- Ties a drone's motor firewall to the bulkhead behind it, and carries the motor's speed controller.
- Datum: the firewall's rear face and the propeller's thrust line.
- Firewall: 6 mm thick, with a slot 12.2 mm wide on the middle line. The slot's floor is 22 mm below the thrust line. Four blind nuts have flanges on the rear face, 9 mm across and 1 mm thick; the lower two have their middles 17.3 mm below the thrust line and 17.3 mm to either side of it.
- Bulkhead: its front face is 95.5 mm behind the datum. A window in it, through which the controller is drawn aft, has its sill 19 mm below the thrust line.
- Body shell: its inner walls stand about 46 mm out at 59 mm behind the datum, and about 55 mm out at the bulkhead.
- Controller: 32 x 64 x 14 mm, 62 g, lying flat, its middle 62 mm behind the datum.
- The propeller pulls forward with up to 31 N.
- Yearly need: 300.

The slot's floor and the window's sill leave 3 mm of height between them, so a flat 3 mm plate fits, and the controller slides straight off it through the window. Birch plywood glues well to wood and foam, and a laser cuts it without tooling.

A tab, 12 mm wide and 6 mm long, sits in the firewall's slot through its full thickness. Even if the tab took all the thrust, it would see 31 N / 36 mm² = 0.9 MPa. The tab is straight, so only glue keeps it from pulling out: on the slot's floor alone that is 31 N / (12 x 6 mm²) = 0.43 MPa in shear, where birch plywood bears about 2 MPa between its plies.

From 24 mm wide at the firewall the plate spreads to 92 mm at 59 mm back and 110 mm at the bulkhead. Over the last 36.5 mm it follows the shell, so its edges can be bonded there and share the pull; farther forward they stand clear of it. Two windows with 4 mm corners are cut near the rear. They start 22 mm from the middle, clear of the controller's 16 mm half width, so its seat stays whole.

The flanges of the two lower blind nuts set the front edge's width: at the plate's height they reach in to 13.15 mm from the middle. With an edge 26 mm wide the plate would reach 13.56 mm out at 1 mm behind the firewall, and foul them by 0.4 mm. With 24 mm it reaches 12.58 mm there, which leaves a gap of almost 0.6 mm on each side.

CAD program (CadQuery, mm):

```python
"""Nose beam.

y runs aft, with the firewall's rear face at y = -305; z = 0 is the plate's underside, 22 mm below the thrust line.
"""

import cadquery as cq

NOSE_Y = -305
FIREWALL_T = 6
PLY = 3
BEAM_HALF = (12, 46, 55)  # the front edge passes between the flanges of the firewall's lower blind nuts
BEAM_KNEE_Y = -246
BATTERY = (77, 193, 66)
BATTERY_Y = -105
BATTERY_PAD = (76, 60, 5)
BATTERY_FRONT = BATTERY_Y - BATTERY[1] / 2
NOSE_BULKHEAD_Y = BATTERY_FRONT - BATTERY_PAD[2] - PLY


def symmetric(half):
    return [*half, *((-u, v) for u, v in half[::-1])]


BEAM_TAB = 12

beam_outline = symmetric([
    (BEAM_TAB / 2, NOSE_Y - FIREWALL_T),
    (BEAM_TAB / 2, NOSE_Y),
    *zip(BEAM_HALF, (NOSE_Y, BEAM_KNEE_Y, NOSE_BULKHEAD_Y)),
])

window = (
    cq.Workplane("XY")
    .polyline([
        (22, NOSE_BULKHEAD_Y - 8),
        (46, NOSE_BULKHEAD_Y - 8),
        (36, BEAM_KNEE_Y + 2),
        (22, BEAM_KNEE_Y + 2),
    ])
    .close()
    .extrude(PLY)
    .edges("|Z")
    .fillet(4)
)

beam = (
    cq.Workplane("XY")
    .polyline(beam_outline)
    .close()
    .extrude(PLY)
    .cut(window)
    .cut(window.mirror("YZ"))
)

result = beam
```
